Pupils switch a toy robot on and off with this part, which passes a finger's push to a latching switch and must not come out through the cover when it is pulled. Heights are from the circuit board: the switch's stem is 2 mm square over its top 2.2 mm, ends at 10 mm and travels 1.5 mm, and the switch's body ends at 5.5 mm. The cover has a round opening of 6.3 mm from 9.1 mm up to its outer face at 10 mm, and below that an 8.2 mm bore. It is used indoors, and 20,000 are needed a year.

It has to be easy to press and impossible to pull out. The cap is 6 mm across, a free fit in the opening, and its top stands at 12.6 mm. That is 2.6 mm above the cover, and still 1.1 mm when pressed fully in.

A 7.6 mm flange, 0.9 mm thick, sits under the cover's lip with 0.2 mm to spare. It can't pass the opening, so the cap can't be pulled out. The switch still takes the pull first, through the socket's grip, until the cap has slipped up the stem and the flange meets the cover. That is 0.2 mm with the switch off, and at most 1.7 mm with it latched in. The socket grips over just 1.7 mm, its 2 mm less the 0.3 mm chamfer, so a hard pull with the switch latched in can free the cap from the stem. It then sits loose under the cover until it is pressed back on. Pressed down, the flange's underside is at 6.5 mm, clear of the switch's body.

The stem goes into a square socket 2 mm deep and 0.05 mm tight, with a chamfered mouth, so no glue is needed. A narrower hole continues above it and thins the middle of the cap.

ABS gives the socket enough spring to grip. The part is moulded with the parting at the flange, and the top edge is rounded by 0.5 mm for the finger.

The model, in OpenSCAD:

```openscad
// Power button.

$fn = 96;

LEAD_IN = 0.3;
DRAFT = 0.6;
CAP = 6;
CAP_FLANGE = 7.6;
CAP_LIP = 0.9;
CAP_GRIP = 2;
CAP_FILLET = 0.5;
POWER_SWITCH = [5.8, 5.5, 1.5, 2, 10];
POWER_CAP_TOP = 12.6;
SLOPE = tan(DRAFT);
eps = 0.01;

// The cap's round body with its flange, narrowing by the draft to a rounded top edge.
module body(foot, top) {
    steps = 24;
    arc_z = top - CAP_FILLET;
    arc_x = CAP / 2 - SLOPE * (arc_z - foot) - CAP_FILLET / cos(DRAFT);
    rotate_extrude()
        polygon(concat(
            [
                [0, foot],
                [CAP_FLANGE / 2, foot],
                [CAP_FLANGE / 2, foot + CAP_LIP],
                [CAP / 2 - SLOPE * CAP_LIP, foot + CAP_LIP]
            ],
            [for (i = [0 : steps])
                let (a = DRAFT + (90 - DRAFT) * i / steps)
                [arc_x + CAP_FILLET * cos(a), arc_z + CAP_FILLET * sin(a)]],
            [[0, top]]
        ));
}

// A square socket with a 45 degree lead-in at its mouth.
module socket(width, depth) {
    translate([-width / 2, -width / 2, -eps])
        cube([width, width, depth + eps]);
    lead = width / 2 + LEAD_IN + eps;
    translate([0, 0, -eps])
        linear_extrude(height = lead, scale = 0)
            square(2 * lead, center = true);
}

// A button from the board's face, pressed onto its stem's square head. Its flange keeps it under the cover.
module cap(square, stem_top, top) {
    foot = stem_top - CAP_GRIP;
    difference() {
        body(foot, top);
        translate([0, 0, foot])
            socket(square - 0.05, CAP_GRIP);
        translate([0, 0, stem_top - eps])
            cylinder(d = square - 0.6, h = top - 1.5 - stem_top + eps);
    }
}

cap(POWER_SWITCH[3], POWER_SWITCH[4], POWER_CAP_TOP);
```
